We need the straight member that ties two legs of a drone's tank cage together. Its ends go into nylon sockets bored 16.3 mm, whose floors are 304 mm apart and whose mouths are 228 mm apart, with vertical M4 bolts 128 mm either side of the middle. A saddle for a 16 mm round hangs a 0.5 kg pump set from M4 bolts 16 mm either side of the middle. The hardest landing pulls the member lengthwise with about 480 N and multiplies the pump's weight to 45 N; it works in rain and spray, and 200 a year are needed.

The loads are small, so this can be plain stock: 16 x 1.5 mm tube in 6061, sawn to 304 mm to fill the sockets, drilled in a jig and anodised.

The end bolts decide whether the wall is enough. The 480 N pull bears on 4 mm of bolt and two 1.5 mm walls, 12 mm² in all, which is 40 MPa.

Bending is lighter still. At the middle bolts the moment is 22.5 N × 98 mm = 2.2 N m. The holes pass through the top and bottom of the tube, where they weaken it most, and the stress there is still only about 15 MPa. All four holes are 4.2 mm and lie in one plane, so the tube is drilled without turning it.

CAD program (CadQuery, mm):

```python
"""Long rail."""

import cadquery as cq

LEG = (165, 131)
RAIL_D = 16
RAIL_WALL = 1.5
CROSS_X = 128
LONG_RAIL = 2 * LEG[0] - 26
HANGER_X = 16
ALONG_X = "YZ"                                          # (y, z) on it
KEY_HOLE = 4.2
LONG_RAIL_HOLES = (-CROSS_X, -HANGER_X, HANGER_X, CROSS_X)
length = LONG_RAIL
holes = LONG_RAIL_HOLES

keys = (
    cq.Workplane("XY")
    .pushPoints([(x, 0) for x in holes])
    .circle(KEY_HOLE / 2)
    .extrude(RAIL_D, both=True)
)

tube = (
    cq.Workplane(ALONG_X)
    .circle(RAIL_D / 2)
    .circle(RAIL_D / 2 - RAIL_WALL)
    .extrude(length / 2, both=True)
    .cut(keys)
)

result = tube
```
